Two cutters of a hand pruner turn against each other on this bolt, and use must never loosen its nut. Measure along the axis from the plane where the cutters rub, positive towards the nut.

- **Blade:** 0 to −3.3, bore 10.0 mm with a 0.5 mm chamfer at its back. It turns 40° each way on every cut.
- **Hook:** 0 to 4, square hole 8.1 mm with R1 corners.
- **Guide plate:** 4 to 5.2, same square hole.
- **Bought washer and nut:** washer 1.6 mm thick, M8 lock nut 6.76 high with a nylon insert.

The bolt enters from the blade's side. Behind the blade there is free room to a radius of 17 mm. The nut must be able to draw the cutters together as they wear. The side load on the blade's bore reaches 1,740 N, and wood also wedges the cutters apart. The joint is oiled but open to rain and grit. 100,000 a year.

To keep turning away from the nut, I give the bolt a square that locks it to hook and guide plate. Only the blade then moves, on a round journal.

The journal is 9.95 mm, for 0.05 mm of play. About 2.5 mm of its length bears, so 1,740 / (9.95 × 2.5) = 70 MPa. It ends 0.3 mm short of the rubbing plane and the 8.0 mm square ends 0.3 mm short of the plate's top, so the nut always clamps the stack and never the bolt's own steps.

A flat head, 17 mm wide and 3 mm high with a rounded rim, holds the blade against the wedging. The 0.3 mm fillet beneath it strengthens the corner and fits inside the bore's chamfer. A 0.3 mm chamfer leads the square in. The M8 thread runs to 15 mm, past the nut's insert.

The steps all fall towards the tip, which suits cold heading. I use 23MnB4, hardened to class 10.9, with the journal ground and the bolt zinc plated.

CAD program (CadQuery, mm):

```python
"""Pivot bolt."""

import math

import cadquery as cq

THREAD, PITCH, THREAD_END, BOLT_DOME = 8, 1.25, 15, 0.8  # ISO metric M8
BORE, BORE_PLAY, SIDE_PLAY = 10, 0.05, 0.03
BOLT_FILLET = 0.3
SQUARE = 8.1
SQUARE_PLAY = 0.1
SQUARE_LEAD = 0.3
SHOULDER_SHORT = 0.3  # journal and square end short, so that the nut can take up wear
BOLT_HEAD_D, BOLT_HEAD_H, BOLT_HEAD_R = 17, 3, 2
PLATE_T = 1.2
HOOK_T = 4
BLADE_T = 3.3
PITCH_D = THREAD - 0.65 * PITCH
BOLT_SEAT = -BLADE_T - SIDE_PLAY
PLATE_TOP = HOOK_T + PLATE_T
SQUARE_END = PLATE_TOP - SHOULDER_SHORT
THREAD_START = SQUARE_END + PITCH

shoulder, tip = (BORE - BORE_PLAY) / 2, (0, THREAD_END + BOLT_DOME)
seat_edge = cq.selectors.BoxSelector(
    (-shoulder - 0.1, -shoulder - 0.1, BOLT_SEAT - 0.1),
    (shoulder + 0.1, shoulder + 0.1, BOLT_SEAT + 0.1),
    boundingbox=True,
)
bolt = (
    cq.Workplane("XY", origin=(0, 0, BOLT_SEAT))
    .circle(BOLT_HEAD_D / 2)
    .extrude(-BOLT_HEAD_H)
    .faces("<Z")
    .edges()
    .fillet(BOLT_HEAD_R)
)
journal = (
    cq.Workplane("XY", origin=(0, 0, BOLT_SEAT))
    .circle(shoulder)
    .extrude(SQUARE_END - BOLT_SEAT)
)
bolt = bolt.union(journal).edges(seat_edge).fillet(BOLT_FILLET)
bolt = bolt.faces(">Z").edges().chamfer(SQUARE_LEAD)

around_square = (
    cq.Workplane("XY", origin=(0, 0, -SHOULDER_SHORT))
    .circle(BOLT_HEAD_D / 2)
    .rect(SQUARE - SQUARE_PLAY, SQUARE - SQUARE_PLAY)
    .extrude(PLATE_TOP)
)

dome_r = ((PITCH_D / 2) ** 2 + BOLT_DOME**2) / (2 * BOLT_DOME)
dome_mid = (PITCH_D / 4, tip[1] - dome_r + math.sqrt(dome_r**2 - (PITCH_D / 4) ** 2))
shank = (
    cq.Workplane("XZ")
    .moveTo(0, 0)
    .lineTo(PITCH_D / 2, 0)
    .lineTo(PITCH_D / 2, THREAD_START)
    .lineTo(THREAD / 2, THREAD_START)
    .lineTo(THREAD / 2, THREAD_END - 0.4)
    .lineTo(PITCH_D / 2, THREAD_END)
    .threePointArc(dome_mid, tip)
    .close()
    .revolve(360, (0, 0, 0), (0, 1, 0))
)

result = bolt.cut(around_square).union(shank)
```
